The rotor of a 10 kV load switch turns in two bearings under oil, one at each end of its contact stack. One plate design must carry either bearing.

Measured from the rotor's axis:

- Bearing: a plain bush, 34 mm outside and 6 mm long, that stays in the plate.
- Four M10 bolts run the length of the stack, 82.5 mm to either side and 35.9 mm above and below. Posts or tubes of 18 mm diameter clamp the plate round each bolt.
- Radial load: up to 970 N at the front bearing, when the drive spring passes dead centre.
- The rear plate stands 54 mm from a deck with live 10 kV contacts, and mustn't put a large piece of floating metal near them.
- A second switch stands beside this one, 220 mm from axis to axis.
- Hot mineral oil; the rotor snaps through 90° at each operation.

Needed: 1,200 a year.

A steel plate at the rear would float at an undefined voltage beside the contacts, so both plates are of glass-epoxy laminate. It insulates, keeps its size in hot oil and is stiff enough to hold a bearing.

The plate is 6 mm thick, as long as the bush. At 970 N the bush presses on it with 970 / (34 × 6) = 4.8 MPa, which is very little for this laminate. The bore is 34.1 mm: the 0.05 mm all round is room for the adhesive that holds the bush.

Four 10.5 mm holes take the M10 bolts. The outline is 190 × 140 mm with 15 mm corners. Sideways it reaches 3.5 mm beyond the 18 mm posts, so that they seat on their full face, and it leaves 30 mm to the next switch's plates.

Outline, bore and holes are all cut straight through a flat board. A router does them in one clamping, which keeps the bearing true to the bolts.

CAD program (CadQuery, mm):

```python
"""Bearing plate."""

from math import asin, cos, degrees, radians, sin
import cadquery as cq

DECK_W = 190
DECK_H = 140
DECK_T = 6
POST_D = 18
POST_CIRCLE = 90
ARM_W = 48
ROTOR_SWING = 90
ROTOR_BUSH_D = 34
ARM_ANGLE = ROTOR_SWING / 2 - 90
POST_ANGLE = -ARM_ANGLE - degrees(asin((POST_D + ARM_W) / 2 / POST_CIRCLE))  # the rotor's drive arm, 48 wide, swings 90 degrees between the two lower posts, which stop it
ROD_HOLE = 10.5


def polar(r, angle):
    return r * cos(radians(angle)), r * sin(radians(angle))


POSTS = [polar(POST_CIRCLE, angle) for angle in (-POST_ANGLE, 180 + POST_ANGLE, POST_ANGLE, 180 - POST_ANGLE)]
bore = ROTOR_BUSH_D + 0.1
thickness = DECK_T

result = (
    cq.Workplane("XY")
    .rect(DECK_W, DECK_H)
    .extrude(-thickness)
    .edges("|Z")
    .fillet(15)
    .faces(">Z")
    .workplane(origin=(0, 0, 0))
    .hole(bore)
    .pushPoints(POSTS)
    .hole(ROD_HOLE)
)
```
